Two castors carry each end of a loaded tool trolley, but the cabinet floor above them is only 0.76 mm sheet. Design the member that lies on that floor and spreads their load. Datum: midway between the two castors; x toward the cabinet's outer side, y to the rear.

- Castor centres at y ±124.7. Each has four M8 screws, 76 mm apart in x and 45 mm in y, driven from below with no spanner above.
- Each castor pushes up with as much as 1,200 N.
- The floor's side flange stands at x 58.5. Its front rail and rear flange are 326.3 mm apart inside.
- Two slide uprights stand on the part, each on a 25 mm wide foot. Their 4 mm welding pins pass down at x 39, y −63.7 and 64.3.
- The same part must serve the trolley's left end, where the outer side is at −x. The castors there swivel, and their wheels trail 22 mm behind the castor's centre.
- Free height 38 mm. Damp floors.
- 4,000 a year.

A castor's centre lies 58 mm inboard of the side, and a swivelling wheel can stand 22 mm further in, so 1,200 N bends the base with as much as 96 N·m. Thin sheet can't take that. I use 2.28 mm S355, folded up 28 mm on all four sides into a shallow tray, 117 by 325.8 mm. Its walls are welded to the side, front rail and rear flange, with 0.3 mm of room at each end for fitting.

The inside bend radius is 3.5 mm, about one and a half thicknesses, as this steel needs. The corners are left open, so laser and press brake can make it.

Eight 10.5 mm holes take the spigots of M8 weld nuts, which let the castors be screwed on from below. The nuts are masked when the part is powder coated. Clearance holes of 6.6 mm for the uprights' pins are cut at both x 39 and x −39, so one part fits either end of the trolley.

CAD program (CadQuery, mm):

```python
"""Castor channel."""

import cadquery as cq

THIN = 0.61
SHEET = 0.76
HEAVY = 2.28
HEAVY_R = 3.5  # inside radius of the base members, which are of S355
HEAVY_RELIEF = HEAVY_R + 1.5 * HEAVY
WIDTH = 615
DEPTH = 330
POST = 38
HALF = WIDTH / 2
INSIDE, JAMB = HALF - SHEET, HALF - POST
BACK_Y = DEPTH - SHEET - THIN
PAN_Y = (SHEET + BACK_Y) / 2
CHANNEL_H = 28
END_GAP = 0.3
M6_HOLE = 6.6
WELD_NUT_HOLE = 10.5
CARRIER_X, CARRIER_YS = JAMB - 3, (73, 201)  # a slide's fixing holes lie four System 32 pitches apart
PILOT_X = 20
PILOT_Y = 28
CASTOR_X, CASTOR_YS = HALF - 60, (40, 2 * PAN_Y - 40)  # centred on the bottom panel
CASTOR_HOLES = (76, 45)


def folded(t, half, height, r):
    """Section of a folded sheet: a channel, open at the top."""
    inner = half - t
    points = [
        (-half, height), (-half, 0), (half, 0), (half, height),
        (inner, height), (inner, t), (-inner, t), (-inner, height),
    ]
    return (
        cq.Sketch()
        .polygon(points + points[:1])
        .vertices(">>Y[1]").fillet(r)
        .reset()
        .vertices("<Y").fillet(r + t)
        .reset()
    )


x, pilot = INSIDE - SHEET - CASTOR_X, CARRIER_X + PILOT_X - CASTOR_X
end = PAN_Y - 2 * SHEET - END_GAP

# Its ends fold up, to be welded to the lower rail and the rear flange.
sides = (
    cq.Workplane("XZ")
    .placeSketch(folded(HEAVY, x, CHANNEL_H, HEAVY_R))
    .extrude(end - HEAVY_RELIEF, both=True)
)
ends = (
    cq.Workplane("YZ")
    .placeSketch(folded(HEAVY, end, CHANNEL_H, HEAVY_R))
    .extrude(x - HEAVY_RELIEF, both=True)
)
channel = (
    sides.union(ends)
    .edges(">Z")
    .filter(lambda e: e.Length() < 2 * HEAVY)
    .fillet(3)
)

pilots = [(px, y + PILOT_Y - PAN_Y) for px in (-pilot, pilot) for y in CARRIER_YS]
castor_holes = [
    (sx * CASTOR_HOLES[0] / 2, y - PAN_Y + sy * CASTOR_HOLES[1] / 2)
    for y in CASTOR_YS
    for sx in (-1, 1)
    for sy in (-1, 1)
]
channel = (
    channel.copyWorkplane(cq.Workplane("XY", origin=(0, 0, CHANNEL_H)))
    .pushPoints(pilots)
    .hole(M6_HOLE)  # the carriers' pins pass freely
    .pushPoints(castor_holes)
    .hole(WELD_NUT_HOLE)
)

result = channel
```
